The greased pivot of a robot's levelling rocker is open at its outer end and needs closing, 300 times a year. From the hub's outer face, which is 68 mm across with a 46.95 mm bore and four M4 threads on a 56.5 mm circle, a fixed shaft stands out 5.3 mm and its 32 mm nut 3.9 mm, while the bearing's inner ring begins 5.7 mm inside. The rocker swings slowly round that shaft, no load reaches the closure, and a loose cable loop moves past outside.

Since the shaft and nut stand proud of the hub, a flat disc will not do. I turn a hollow cap from 6061 bar and anodise it.

A spigot 46.9 mm across enters the bore by 3 mm. That centres the cap and stops 2.7 mm short of the bearing, so tightening the screws cannot change the bearing's setting.

The inside is 38 mm wide, which leaves 3 mm round the nut. It reaches 6 mm beyond the hub's face, 0.7 mm past the end of the shaft, and 2 mm of metal closes it.

The flange is as wide as the hub, 68 mm, and 8 mm thick. Its four M4 screws are countersunk and its outer edge is chamfered by 1 mm, so the passing cable finds nothing to catch on.

CAD program (build123d, mm):

```python
"""Rocker cap."""

import math
from collections import namedtuple
from build123d import *

X, Y, Z = Vector(1, 0, 0), Vector(0, 1, 0), Vector(0, 0, 1)
PITCH = {3: 0.5, 4: 0.7, 5: 0.8, 6: 1, 8: 1.25, 10: 1.5, 12: 1.75, 14: 2}
CLEAR = {3: 3.4, 4: 4.5, 5: 5.5, 6: 6.6, 8: 9, 10: 11, 14: 15.5, 16: 18}
COUNTERBORE = {5: 10, 6: 11, 8: 15, 10: 18}
SUNK_HEAD = 2.24  # ISO 10642: head over thread
DRILL_POINT = 140
LEAD = 0.5  # lead-in of seats and spigots
TIGHT = 0.05  # an R7 seat in aluminium is this much under the ring that is pressed in
DRAFT = 1.5
STOCK = 3  # left on cast faces for machining
Holes = namedtuple("Holes", "face points d depth pitch through reamed counterbore countersink point", defaults=(0, False, False, None, 0, DRILL_POINT))
Bore = namedtuple("Bore", "face steps")
FIT = "H7"


def facing(normal, x=0, y=0, z=0):
    return Plane((x, y, z), x_dir=Y if abs(normal.X) > 0.9 else X, z_dir=normal)


def polar(radius, angle):
    return radius * math.cos(math.radians(angle)), radius * math.sin(math.radians(angle))


def ring(count, circle, start=0):
    return [polar(circle / 2, start + 360 * k / count) for k in range(count)]


def tapped(face, points, m, depth, through=False, pitch=None):
    return Holes(face, points, m, depth, pitch or PITCH[m], through)


def clearance(face, points, m, depth, sunk=0, countersunk=False):
    return Holes(face, points, CLEAR[m], depth, through=True, counterbore=(COUNTERBORE[m], sunk) if sunk else None, countersink=SUNK_HEAD * m * countersunk)


def drilled_depth(holes):
    """Taps and reamers need some drilled hole under their tips."""
    return holes.depth if holes.through else holes.depth + 3 * holes.pitch + 1.5 * holes.reamed


def drilled_size(holes):
    return round(holes.d - holes.pitch - 0.2 * holes.reamed + 0.01, 1)


def lean(length, angle=DRAFT):
    return length * math.tan(math.radians(angle))


TAPER_BORE = 20  # bore
TAPER_OD = 47  # outside diameter
TAPER_T = 15.25  # width in all, back to back
TAPER = (TAPER_BORE, TAPER_OD, TAPER_T)
BOSS_Y = (-162, -129)  # the first is the y of the hub's outer face on the robot
ROCKER_HUB_D = 68
ROCKER_HUB_Y = (BOSS_Y[0], -115)
ROCKER_OUTER, ROCKER_INNER = (Bore(facing(side * Y, y=y), [(TAPER[1] - TIGHT, ROCKER_HUB_Y[1] - ROCKER_HUB_Y[0] - 1, FIT)]) for side, y in zip((-1, 1), ROCKER_HUB_Y))
ROCKER_CAP_T, ROCKER_CAP_TAPS = 8, tapped(ROCKER_OUTER.face, ring(4, 56.5, 0), 4, 10)
ROCKER_CAP = [(TAPER[1] / 2 - 0.05 - LEAD, 3), (TAPER[1] / 2 - 0.05, 3 - LEAD), (TAPER[1] / 2 - 0.05, 0), (ROCKER_HUB_D / 2, 0), (ROCKER_HUB_D / 2, 1 - ROCKER_CAP_T),
              (ROCKER_HUB_D / 2 - 1, -ROCKER_CAP_T)]
ROCKER_CAP_ROOM = Bore(facing(Z, z=3), [(38, 9)])
ROCKER_CAP_HOLES = clearance(facing(-Z, z=-ROCKER_CAP_T), ROCKER_CAP_TAPS.points, 4, ROCKER_CAP_T, countersunk=True)


def outline(points, plane=Plane.XY):
    """A face through points (u, v); a third number rounds that corner."""
    face = Face(Wire.make_polygon([p[:2] for p in points]))
    for p in points:
        if len(p) > 2:
            face = face.fillet_2d(p[2], [face.vertices().sort_by_distance((*p[:2], 0))[0]])
    return plane * (face if face.normal_at().Z > 0 else -face)


def turn(points, plane=Plane.XY, mode=Mode.ADD):
    """Revolves points (radius, z) about the plane's normal."""
    revolve(outline(points, plane * Plane.XZ.location), axis=Axis(plane.origin, plane.z_dir), mode=mode)


def solid(profile):
    """A turned outline, closed along its axis."""
    return [(0, profile[0][1]), *profile, (0, profile[-1][1])]


def bore_profile(bore):
    """(radius, z) from the mouth inward."""
    points, z = [], 0
    for d, depth, *fit in bore.steps:
        points += [(d / 2 + LEAD, z), (d / 2, z - LEAD)] if fit else [(d / 2, z)]
        z = -depth
        points.append((d / 2, z))
    return points


def cut_bores(*bores, above=2 * STOCK):
    for bore in bores:
        points = bore_profile(bore)
        straight = points[0][0] == points[1][0]
        turn(solid([(points[0][0], above), *points[straight:]]), bore.face, Mode.SUBTRACT)


def hole_profile(holes):
    r, core = holes.d / 2, drilled_size(holes) / 2
    if holes.counterbore:
        mouth = [(holes.counterbore[0] / 2, 2), (holes.counterbore[0] / 2, -holes.counterbore[1]), (r, -holes.counterbore[1])]
    elif holes.countersink:
        mouth = [(holes.countersink / 2, 2), (holes.countersink / 2, 0), (r, r - holes.countersink / 2)]
    else:
        mouth = [(r, 2)]
    if holes.through:
        return solid([*mouth, (r, -holes.depth - 2)])
    end = -drilled_depth(holes)
    return [(0, 2), *mouth, (r, -holes.depth), (core, -holes.depth), (core, end), (0, end - core / lean(1, holes.point / 2))]


def cut_holes(*patterns):
    for holes in patterns:
        tool = Solid.revolve(outline(hole_profile(holes), Plane.XZ), 360, Axis.Z)
        with Locations(*places(holes)):
            add(tool, mode=Mode.SUBTRACT)


def places(holes, lift=0):
    return [holes.face.location * Pos(x, y, lift) for x, y in holes.points]


with BuildPart() as cap:
    turn(solid(ROCKER_CAP))
    cut_bores(ROCKER_CAP_ROOM)
    cut_holes(ROCKER_CAP_HOLES)

result = cap.part
```
